Each of a walking toy's two axles is driven through one gear fixed at its middle. The child who builds the kit pushes the gear on by hand. Positions are along the axle from its middle.

- Axle: 2.0 mm steel with a knurl 2.15 mm over its crests, from -1.2 to 1.4, and a 2.8 mm collar that ends at -1.4.
- Mate: a 48-tooth gear, module 0.5, profile shift -0.2, 16.5 mm away, with teeth from -1.2 to 3.9. It turns at 19 rpm and the axle at 50.
- At the front axle, two wheels overlap this gear's outline. Their teeth end at -2.3 and begin at 2.35.
- The axle floats 0.3 mm each way, and may be fitted either way round.
- Load: 0.1 N m when one axle is held and the other turned.
- 200,000 a year.

The load of 0.1 N m sizes the teeth. At a 4.5 mm pitch radius it is 22 N on one tooth.

The speeds call for 18 teeth at module 0.5. A positive shift of 0.2 thickens them at the root and matches the mate's negative shift, so the centre distance stays at 16.5 mm. The width is 2.8 mm. That leaves at least 0.9 mm to the wheels on either side, or 0.6 mm with the axle at the end of its float. The mate's teeth begin at -1.2, so with the axle at the end of its float only 2.3 mm of the width meshes. For that I estimate 56 MPa at the root, against a yield of about 65, which acetal bears briefly but without much in hand.

The gear is centred on the axle's middle, so the axle can go in either way round. Its bore is 2.05 mm: it slides along the plain axle, and then only the knurl's crests bite, by 0.1 mm. The gate is sunk 0.5 mm into one face, out of the way of passing teeth.

The model, in build123d:

```python
"""Axle gear. Z = 0 is its face against the axle's collar, at -1.4 from the axle's middle."""

import functools
import math
from build123d import *

def polar(origin, distance, angle):
    return (origin[0] + distance * math.cos(math.radians(angle)), origin[1] + distance * math.sin(math.radians(angle)))


DRAFT = 1.0
BOSS_DRAFT = 0.6
LEAD_IN = 0.3
MODULE, PRESSURE_ANGLE, THINNING, DEDENDUM = 0.5, 20, 0.05, 1.4
AXLE_TEETH = 18
AXLE_SHIFT = 0.2  # thickens this gear's teeth, and comes off its 48-tooth mate's
AXLE_D = 2
KNURL_PLAY = 0.05
GATE_DIMPLE_D = 1.6
AXLE_GEAR_GATE = (2.6, 0.5)
AXLE_GEAR_WIDTH = 2.8  # on the middle of its axle, between the two wheels at the front axle, so the axle may go in either way round


def peg(at, d, tip, root, draft=BOSS_DRAFT, mode=Mode.ADD):
    """A round boss or core along Z: d across at its tip, thicker toward its root."""
    plane = Plane((*at, tip), x_dir=(1, 0, 0), z_dir=(0, 0, root - tip))
    length = abs(root - tip)
    if draft:
        add(Solid.make_cone(d / 2, d / 2 + length * math.tan(math.radians(draft)), length, plane), mode=mode)
    else:
        add(Solid.make_cylinder(d / 2, length, plane), mode=mode)


def socket(at, d, mouth, floor, lead=LEAD_IN):
    """A parallel hole along Z with a lead-in at its mouth."""
    peg(at, d, floor, mouth, 0, Mode.SUBTRACT)
    peg(at, d, mouth + math.copysign(lead, floor - mouth), mouth, math.degrees(math.atan(0.5)), Mode.SUBTRACT)


def spur_outline(teeth, module=MODULE, shift=0.0, tip_d=None, thinning=THINNING):
    """Involute teeth, each flank an arc through three of its points; the first tooth is on +X."""
    pressure = math.radians(PRESSURE_ANGLE)
    pitch = module * teeth / 2
    base, root = pitch * math.cos(pressure), pitch - module * (DEDENDUM - shift)
    tip = tip_d / 2 if tip_d else pitch + module * (1 + shift)
    thickness = module * (math.pi / 2 + 2 * shift * math.tan(pressure)) - thinning

    def half_angle(r):
        roll = math.acos(min(base / r, 1))
        return math.degrees(thickness / (2 * pitch) + math.tan(pressure) - pressure - math.tan(roll) + roll)

    start = max(base, root)
    radii = [start + (tip - start) * f for f in (0, 0.45, 1)]
    with BuildLine() as tooth:
        for flank in (-1, 1):
            points = [polar((0, 0), r, flank * half_angle(r)) for r in radii]
            ThreePointArc(*points)
            if root < start:
                Line(polar((0, 0), root, flank * half_angle(start)), points[0])
        CenterArc((0, 0), tip, -half_angle(tip), 2 * half_angle(tip))
        CenterArc((0, 0), root, half_angle(start), 360 / teeth - 2 * half_angle(start))
    return Face(Wire([edge.rotate(Axis.Z, 360 * k / teeth) for k in range(teeth) for edge in tooth.edges()]))


def gear_bore(d, length):
    """A bore along Z from 0, with a lead-in at each end."""
    socket((0, 0), d, 0, length, 0.15)
    socket((0, 0), d, length, length - 0.3, 0.15)


def gate_dimple(radius, depth):
    """Sinks a gate, and the pip that it leaves, into the face on Z = 0."""
    peg((radius, 0), GATE_DIMPLE_D, depth, 0, DRAFT, Mode.SUBTRACT)


@functools.cache
def make_axle_gear():
    with BuildPart() as gear:
        extrude(spur_outline(AXLE_TEETH, shift=AXLE_SHIFT), amount=AXLE_GEAR_WIDTH, dir=(0, 0, 1))
        gear_bore(AXLE_D + KNURL_PLAY, AXLE_GEAR_WIDTH)
        gate_dimple(*AXLE_GEAR_GATE)
    return gear.part


result = make_axle_gear()
```
